- Job: one of a pair of brackets that hold an actuator's pivot in front of a robot's shank. The same piece must serve on the left and the right side.
- Datum: ankle axis, on the side face of the shank tube; y back, z up.
- Tube: y = −25 to 25. Two cross spacers end there at y = 0, z = 163 and 214, each with a Ø8 pilot 4.5 long and an M5 thread. Their screws have flanged heads, Ø11.8.
- Pivot: y = −73, z = 208. A flanged bush, Ø10 outside, has a sleeve 4.5 long and a rounded root under its flange.
- A cable clip is screwed on with M3 at y = −27, z = 195.
- The tube's side is free from z = 135 to 250.
- Load: 500 N at the pivot, up or down, within 8° of the shank's line.
- Four a year; dry indoor use.

Sleeve and pilots are both 4.5 long, so a 5 mm plate takes their full length and still lets the screws clamp it. It is flat 6061, cut by laser. The pivot and pilot holes are reamed from one zero, because a pair must line up.

The pivot stands 73 ahead of the spacers, which are 51 apart. Each pilot takes 500 × 73 / 51 = 716 N across and 250 N along, together 760 N. On about 8 × 4 mm that is 24 MPa.

The plate keeps 18 mm from the pivot's centre to its edges. It is 36 deep there and widens to 76 at the tube, to reach both spacers. Bending where it starts to widen is only 500 × 15 / 1,080 = 7 MPa.

The pivot hole is chamfered 1 mm on both faces. That clears the bush's rounded root whichever way the plate is turned.

The part in build123d (millimetres):

```python
"""Shank ear. Its x and y are the shank's y and z, from the ankle axis."""

from build123d import *

LEAD_IN, WIDE_LEAD_IN = 0.5, 1
PIN_D = 8
BUSH_D = 10
ANKLE_TRUNNION = (-73, 208)
EAR_T, EAR_CORNER = 5, 5
SHANK_EAR = [(-91, 226), (-91, 190), (-58, 190), (-25, 150), (12, 150), (12, 226)]
SHANK_EAR_SCREWS = [(0, 163), (0, 214)]
EAR_PILOT_D = 8
EAR_CLIP = (10, -27, 195)
HIGH = (Align.CENTER, Align.CENTER, Align.MAX)
X = Vector(1, 0, 0)
Z = Vector(0, 0, 1)


def on(origin, normal, across=None):
    """A place at origin whose z is normal."""
    return Location(Plane(origin, x_dir=across or (Z if abs(Vector(normal).Z) < 0.9 else X), z_dir=normal))


def sunk(mouth):
    """A 90 degree countersink or lead-in at each active place."""
    Cone(0, mouth / 2, mouth / 2, align=HIGH, mode=Mode.SUBTRACT)


def outline(points, mode=Mode.ADD):
    """A polygon, whichever way round its points go."""
    area = sum(a[0] * b[1] - a[1] * b[0] for a, b in zip(points, points[1:] + points[:1]))
    Polygon(*(points if area > 0 else points[::-1]), align=None, mode=mode)


points = SHANK_EAR
screws = SHANK_EAR_SCREWS
trunnion = ANKLE_TRUNNION
pins = ()
clips = [EAR_CLIP[1:]]

with BuildPart() as ear:
    with BuildSketch() as shape:
        outline(points)
        fillet(shape.vertices(), EAR_CORNER)
    extrude(amount=EAR_T)
    for d, spots in ((EAR_PILOT_D, screws), (BUSH_D, [trunnion]), (PIN_D, pins), (3, clips)):
        for spot in spots:
            with Locations(spot):
                Hole(d / 2)
    for spot, mouth in [(trunnion, BUSH_D + 2 * WIDE_LEAD_IN), *[(pin, PIN_D + 2 * LEAD_IN) for pin in pins]]:
        with Locations(on((*spot, EAR_T), Z), on((*spot, 0), -Z)):
            sunk(mouth)

result = ear.part
```
